A toy robot's head, a ball 74 mm across, hides a camera behind its face. The visor covers the camera and has to pass both visible and infrared light while hiding what lies behind. Measured from the ball's centre, the lens is 13 mm across with its front 35 mm forward, and sees about 80° across; infrared LEDs sit round it at 14 mm radius. They look out through a round window 38.8 mm wide in the face. The face's shell is 2 mm thick, ends in the plane through the ball's centre, and has 2.15 mm holes that run fore and aft at 29 mm to each side. The head nods 24° down over a torso whose top lies 36 mm below the centre, and the visor must clear it. It gets wiped, and the robot's raised fists knock against it. 100,000 a year.

Smoked polycarbonate passes infrared light, hides the camera and takes knocks that would crack acrylic. It is injection moulded in a polished tool, with a wide gate at one end so that no weld line lies before the lens.

Both faces are spheres about the head's centre, of 37.1 and 39 mm radius. The wall is an even 1.9 mm, so the picture has no steps or wedges, and the back follows the ball with 0.1 mm for glue.

The band is 12.6 mm high at its ends and flares to about 44 mm in front. There it overlaps the window by some 1.7 mm above and below, which gives the glue a land. The lower edge lies 34° below the horizontal. Nodded down by 24°, it comes 39 x sin 58° = 33 mm below the centre, 3 mm clear of the torso.

Two 2 mm pegs enter the face's holes and place the visor while the glue sets. They point straight back, in the direction in which the mould opens.

The part in CadQuery (millimetres):

```python
"""Visor."""

import math
import cadquery as cq

SIDES = (1, -1)
HEAD_R, VISOR_R = 37, 39
VISOR_END, VISOR_FLARE = 6.3, 26
VISOR_PEGS, PEG_D = [(s * 29, 0) for s in SIDES], 2


def visor_band():
    reach = VISOR_R + 1
    flare = VISOR_END + reach * math.tan(math.radians(VISOR_FLARE))
    return (
        cq.Workplane("YZ")
        .polyline([(0, -VISOR_END), (reach, -flare), (reach, flare), (0, VISOR_END)])
        .close()
        .extrude(reach, both=True)
        .edges("|X and <Y")
        .fillet(2)
    )


pegs = (
    cq.Workplane("XZ", origin=(0, 19.5, 0))
    .pushPoints(VISOR_PEGS)
    .circle(PEG_D / 2)
    .extrude(-5.2)
)

visor = (
    cq.Workplane("XY")
    .sphere(VISOR_R)
    .cut(cq.Workplane("XY").sphere(HEAD_R + 0.1))
    .rotate((0, 0, 0), (0, 0, 1), -90)
    .intersect(visor_band())
    .union(pegs)
)

result = visor
```
